- Drives the three planets of one stage in a small planetary gearhead.
- Datum: the front face of the carrier that turns it, on the gearhead's axis.
- Carrier: 2.5 mm thick, with a 3.5 mm bore.
- Planets: 21 teeth, module 0.4, pressure angle 20 degrees, profile shift -0.3. Their centres are 6.6 mm from the axis; they lie from 0.1 to 4.1 mm.
- Ratio: 5.5 to 1 in a fixed 54-tooth ring.
- The sun slides in between planets that are already in place.
- Load: 0.38 N m, shared by three planets, in both directions.
- Greased for life.
- 900 a year.

A ratio of 5.5 with a 54-tooth ring means 54/4.5 = 12 teeth. At 20 degrees so few teeth would be undercut, so the profile is shifted out by 0.3; 0.298 is the least that avoids it. The planets are shifted in by as much, and the centres stay at 6.6 mm.

Each mesh carries 0.38 N m/(3 × 2.4 mm) = 53 N. Over 3.9 mm of shared width that is roughly 136 MPa at the tooth root, with a form factor of 0.25. Hardened 42CrMo4 takes it and resists wear.

The shank is 3.53 mm, for a press fit, and as long as the carrier is thick. It is thinner than the 4.04 mm root circle, which leaves a small shoulder to press against. The free end of the teeth is chamfered to find its way between the planets. The gear is hobbed soft, then hardened, and the shank is ground last.

CAD program (build123d, mm):

```python
"""Sun."""

from math import acos, cos, degrees, pi, radians, sin, tan
from build123d import *

def polar(radius, angle, about=(0, 0)):
    return about[0] + radius * cos(radians(angle)), about[1] + radius * sin(radians(angle))


LEAD_IN = 0.3
PRESS = 0.03
FINE_MODULE = 0.4
FINE_ANGLE = 20
SUN_TEETH = 12
SHIFT = 0.3
FINE_BACKLASH = 0.03
PLANET_W = 4
CARRIER_T = 2.5
SUN_SHANK_D = 3.5


def half_section(*corners, plane=Plane.XZ):
    """What is revolved into a turned piece: corners (radius, height), with a chamfer as a third number."""
    with BuildSketch(plane) as section:
        with BuildLine():
            Polyline([c[:2] for c in corners], close=True)
        make_face()
        for corner in corners:
            if len(corner) > 2:
                chamfer(vertices().sort_by_distance((*corner[:2], 0))[0], corner[2])
    return section.sketch


def flank(module, teeth, angle, shift, backlash, root, tip):
    """Radius and angle from a tooth's middle, at the foot, the middle and the tip of its involute."""
    pressure = radians(angle)
    base = module * teeth / 2 * cos(pressure)
    at_base = (pi / 2 + 2 * shift * tan(pressure) - backlash / module) / teeth + tan(pressure) - pressure
    foot = max(base, root)
    return [(r, degrees(at_base - tan(acos(base / r)) + acos(base / r))) for r in (foot, (foot + tip) / 2, tip)]


def gear_outline(module, teeth, angle, shift=0.0, backlash=0.0, root=None, tip=None):
    """Involute teeth, the first one on +x."""
    root = root or module * (teeth / 2 + shift - 1.25)
    tip = tip or module * (teeth / 2 + shift + 1)
    side, pitch = flank(module, teeth, angle, shift, backlash, root, tip), 360 / teeth
    foot, foot_angle = side[0]
    with BuildSketch() as outline:
        with BuildLine():
            for turn in (k * pitch for k in range(teeth)):
                for way in (-1, 1):
                    ThreePointArc([polar(r, turn + way * a) for r, a in side])
                    if foot > root:
                        Line(polar(root, turn + way * foot_angle), polar(foot, turn + way * foot_angle))
                ThreePointArc([polar(tip, turn + way * side[2][1]) for way in (-1, 0, 1)])
                ThreePointArc([polar(root, turn + a) for a in (foot_angle, pitch / 2, pitch - foot_angle)])
        make_face()
    return outline.sketch


def fine_teeth(teeth, shift, lead_in_z):
    """A sun or planet, with its teeth chamfered at the end that goes into mesh first."""
    tip = FINE_MODULE * (teeth / 2 + shift + 1)
    with BuildPart() as gear:
        extrude(gear_outline(FINE_MODULE, teeth, FINE_ANGLE, shift, FINE_BACKLASH), PLANET_W)
        ends = [(tip + LEAD_IN, z, 2 * LEAD_IN) if z == lead_in_z else (tip + LEAD_IN, z) for z in (0, PLANET_W)]
        revolve(half_section((0, 0), *ends, (0, PLANET_W)), Axis.Z, mode=Mode.INTERSECT)
    return gear.part


shank = (SUN_SHANK_D + PRESS) / 2
with BuildPart() as sun:
    add(fine_teeth(SUN_TEETH, SHIFT, PLANET_W))
    revolve(half_section((0, 0), (shank, 0), (shank, -CARRIER_T, LEAD_IN), (0, -CARRIER_T)), Axis.Z)

result = sun.part
```
